Between a welding robot's elbow and wrist, this tube turns with the forearm and passes four 5 mm motor leads. Its datum is the front face of a rotating hub, Ø128 and 13 mm thick, with twelve M5 threads on Ø118 and the fixed elbow barrel, Ø138 with a 25 mm wide zero plate on its side, 14 mm behind that face; 294 mm ahead, the wrist has a Ø78 bore, 4.5 mm deep, and twelve M5 threads on Ø94 in four groups with 13° between screws, reachable only from the tube's side. A Ø4 pin on each thread circle, midway between threads at the rear and between groups in front, sets the angle, the front one 75° anticlockwise of the rear one seen from the front and, at the forearm's zero, the middle of the zero plate 88° further round, and the tube takes up to 412 N·m of bending and 78 N·m of twist, in spatter; 400 a year.

Every gram here is lifted by the elbow and shoulder, so the tube is of A356-T6. It is sand cast on one core, then turned, so both ends run true to one axis.

At the rear a 12 mm deep recess slips over the hub and leaves 2 mm to the fixed barrel. A pad on the rim's outside, 1.5 mm proud, is there for the forearm's zero mark. As drawn, its middle lies 67° round from the front pin and the plate's 88°, so at zero only 4 mm of the two lie side by side; the pad must be turned 22° anticlockwise about the axis, seen from the front, to face the plate. The middle is about Ø100 outside and Ø88 inside, a 6 mm wall.

The front screws need room for their heads and a key, so four pockets, 40 mm wide and 56 mm long, are milled into the sides behind a 10 mm flange. Their floors lie 41 mm from the axis. A Ø88 bore would break through there, so the bore narrows to Ø70 and keeps 6 mm.

Counting only a round Ø82 × Ø70 tube at the pockets, the full bending moment gives 412 N·m / 25,400 mm³ = 16 MPa. The pin holes are held to Ø0.04 with the pilots, since pin and pilot go in together.

CAD program (build123d, mm):

```python
"""Forearm tube. z runs forward from its rear rim, which lies 12 mm behind the hub's front face."""

import math
from functools import cache
from typing import NamedTuple
from build123d import *

def top(z, x=0, y=0):
    return Plane((x, y, z), (1, 0, 0), (0, 0, 1))


def under(z, x=0, y=0):
    return Plane((x, y, z), (1, 0, 0), (0, 0, -1))


def near(y, x=0, z=0):
    return Plane((x, y, z), (1, 0, 0), (0, -1, 0))


def polar(pcd, angles):
    return [(pcd / 2 * math.cos(math.radians(a)), pcd / 2 * math.sin(math.radians(a))) for a in angles]


def circle_of(pcd, count, start=0):
    return polar(pcd, [start + 360 * k / count for k in range(count)])


PITCH = {3: 0.5, 4: 0.7, 5: 0.8, 6: 1, 8: 1.25, 10: 1.5, 12: 1.75, 14: 2, 16: 2}
CLEAR = {3: 3.4, 4: 4.5, 5: 5.5, 6: 6.6, 8: 9, 10: 11, 14: 15.5, 16: 18}
WRIST_DOWEL = (4, 10)
CENTRE = [(0, 0)]


class Holes(NamedTuple):
    """Like holes in a face. kind: drill (right through), blind (to the drill's point), flat (flat floor), ream, tap (blind) or thread (right through)."""
    face: Plane
    points: list
    d: float
    depth: float
    kind: str = "drill"
    fine: float = 0

    @property
    def pitch(self):
        return self.fine or PITCH[self.d]

    def places(self, above=0, frame=Location()):
        return [frame * self.face.location * Pos(x, y, above) for x, y in self.points]


class Seat(NamedTuple):
    """A round, flat-floored seat with a lead-in chamfer."""
    face: Plane
    d: float
    depth: float
    lead: float = 0.8


class Notches(NamedTuple):
    """Round-ended notches for screws' heads, sunk from a height and open to the edge; each place is (x, y, angle)."""
    z: float
    places: list
    d: float
    depth: float

    @property
    def faces(self):
        return [Plane(Location((x, y, self.z), (0, 0, angle))) for x, y, angle in self.places]


class Slot(NamedTuple):
    """A round-ended slot along x of a face."""
    face: Plane
    length: float
    width: float
    depth: float


def dowel_hole(face, points, dowel):
    """A reamed hole for half of a dowel, with room under its end."""
    return Holes(face, points, dowel[0], dowel[1] / 2 + 1, "ream")


FIT = 0.04
BARREL_D = 138
HUB_D = 128
TUBE_RECESS, TUBE_FLANGE, TUBE_LENGTH, TUBE_SPIGOT, TUBE_END_D, TUBE_BORE = 12, 28, 306, (78, 4), 107, 70
TUBE_SKIN = [(105, TUBE_FLANGE), (102.5, 60), (100, 130), (100.5, 200), (104.5, 240), (TUBE_END_D, 272)]
TUBE_ROOM = [(88, 0), (88, 190), (TUBE_BORE, 215), (TUBE_BORE, TUBE_LENGTH + TUBE_SPIGOT[1])]
TUBE_REAR_HOLES = Holes(under(TUBE_RECESS), circle_of(118, 12, 15), CLEAR[5], TUBE_FLANGE - TUBE_RECESS)
TUBE_FRONT_FLANGE, SCALLOP_FLOOR, SCALLOP_WIDTH, SCALLOP_LENGTH, SCALLOP_CORNER = 10, 41, 40, 56, 4.5
TUBE_ANGLES = [a + b for a in (0, 90, 180, 270) for b in (-13, 0, 13)]
TUBE_FRONT_HOLES = Holes(top(TUBE_LENGTH), polar(94, TUBE_ANGLES), CLEAR[5], TUBE_FRONT_FLANGE)
TUBE_DOWELS = [dowel_hole(under(TUBE_RECESS), polar(118, [30]), WRIST_DOWEL), dowel_hole(top(TUBE_LENGTH), polar(94, [45]), WRIST_DOWEL)]


def rod(d, z0, z1, face=Plane.XY, points=CENTRE, mode=Mode.ADD):
    with BuildSketch(face.offset(z0)) as section:
        with Locations(*points):
            Circle(d / 2)
    extrude(section.sketch, z1 - z0, dir=face.z_dir, mode=mode)


def outline(points, corner=0):
    """A polygon of (x, y) or (x, y, radius); corner rounds those that have no radius of their own."""
    radii = [p[2] if len(p) > 2 else corner for p in points]
    with BuildSketch() as shape:
        with BuildLine():
            Polyline(*[p[:2] for p in points], close=True)
        make_face()
        for point, radius in zip(points, radii):
            if radius:
                fillet(shape.vertices().sort_by_distance((*point[:2], 0))[0], radius)
    return shape.sketch


def prism(sketch, z0, z1, face=Plane.XY, mode=Mode.ADD, taper=0):
    """A sketch extruded from z0 to z1 above a face; taper draws its walls in on the way."""
    start = face.offset(z0)
    way = start if z1 > z0 else start.reverse()
    with BuildPart() as feature:
        with BuildSketch(start) as section:
            add(sketch)
        extrude(section.sketch, abs(z1 - z0), dir=way.z_dir)
        if taper:
            draft(feature.faces().filter_by(way, reverse=True), way, taper)
    add(feature.part, mode=mode)


def turned(outside, inside=(), face=Plane.XY, mode=Mode.ADD, rounds=0):
    """A body of revolution from its outer and inner profiles, each as (diameter, z); rounds softens the outer corners."""
    inside = inside or [(0, outside[0][1]), (0, outside[-1][1])]
    with BuildSketch(Plane(face.origin, face.x_dir, -face.y_dir)) as section:
        add(outline([(d / 2, z) for d, z in [*outside, *inside[::-1]]]))
        if rounds:
            fillet([v for v in section.vertices() if any(math.dist((v.X, v.Y), (d / 2, z)) < 0.01 for d, z in outside[1:-1])], rounds)
    revolve(section.sketch, Axis(face.origin, face.z_dir), mode=mode)


def machine(*features):
    """Cuts holes, seats, slots and notches. A blind thread is drilled three pitches deeper than it is tapped."""
    for f in features:
        if isinstance(f, Notches):
            for face in f.faces:
                with BuildSketch(face) as notch:
                    SlotCenterPoint((f.d, 0), (0, 0), f.d)
                extrude(notch.sketch, -f.depth, mode=Mode.SUBTRACT)
            continue
        if isinstance(f, Slot):
            with BuildSketch(f.face) as slot:
                SlotOverall(f.length, f.width)
            extrude(slot.sketch, -f.depth, mode=Mode.SUBTRACT)
            continue
        if isinstance(f, Seat):
            mouth = [(f.d + 2 * f.lead, -0.0), (f.d, -f.lead)] if f.lead else [(f.d, 0)]
            turned([*mouth, (f.d, -f.depth)][::-1], face=f.face, mode=Mode.SUBTRACT)
            continue
        rod(f.d, -f.depth, 0, f.face, f.points, Mode.SUBTRACT)
        if f.kind == "blind":
            for place in f.places(-f.depth):
                add(Solid.make_cone(f.d / 2, 0, 0.3 * f.d, Plane(place).reverse()), mode=Mode.SUBTRACT)
        if f.kind == "tap":
            rod(f.d - f.pitch, -f.depth - 3 * f.pitch, -f.depth, f.face, f.points, Mode.SUBTRACT)


@cache
def tube_skin():
    end = [(TUBE_END_D, TUBE_LENGTH), (TUBE_SPIGOT[0] - FIT, TUBE_LENGTH), (TUBE_SPIGOT[0] - FIT, TUBE_LENGTH + TUBE_SPIGOT[1] - 0.8), (TUBE_SPIGOT[0] - 1.6, TUBE_LENGTH + TUBE_SPIGOT[1]), (0, TUBE_LENGTH + TUBE_SPIGOT[1])]
    with BuildPart() as skin:
        with BuildSketch(Plane.XZ):
            with BuildLine():
                Spline(*[(d / 2, z) for d, z in TUBE_SKIN], tangents=[(-0.05, 1), (0, 1)])
                Polyline(*[(d / 2, z) for d, z in [TUBE_SKIN[-1], *end, (0, 0), (BARREL_D, 0), (BARREL_D, 14), (HUB_D + 1, TUBE_FLANGE), TUBE_SKIN[0]]])
            make_face()
        revolve(axis=Axis.Z)
        with BuildSketch(top(1)) as zero_pad:
            Circle(BARREL_D / 2 + 1.5)
            with Locations((-25, 63)):
                Rectangle(34, 26, mode=Mode.INTERSECT)
        extrude(zero_pad.sketch, 12)
    return skin.part


def scallop_outline():
    half, end = SCALLOP_WIDTH / 2, TUBE_LENGTH - TUBE_FRONT_FLANGE
    with BuildSketch() as scallop:
        add(outline([(-half, end - SCALLOP_LENGTH), (half, end - SCALLOP_LENGTH), (half, end), (-half, end)]))
        fillet(scallop.vertices().group_by(Axis.Y)[0], half - 2)
        fillet(scallop.vertices().group_by(Axis.Y)[-1], SCALLOP_CORNER)
    return scallop.sketch


with BuildPart() as tube:
    add(tube_skin())
    turned(TUBE_ROOM, mode=Mode.SUBTRACT)
    machine(Seat(under(0), HUB_D, TUBE_RECESS), TUBE_REAR_HOLES, TUBE_FRONT_HOLES, *TUBE_DOWELS)
    for angle in range(0, 360, 90):
        prism(scallop_outline(), SCALLOP_FLOOR, TUBE_END_D / 2 + 1, Plane(Rot(0, 0, angle) * near(0).location), Mode.SUBTRACT)

result = tube.part
```
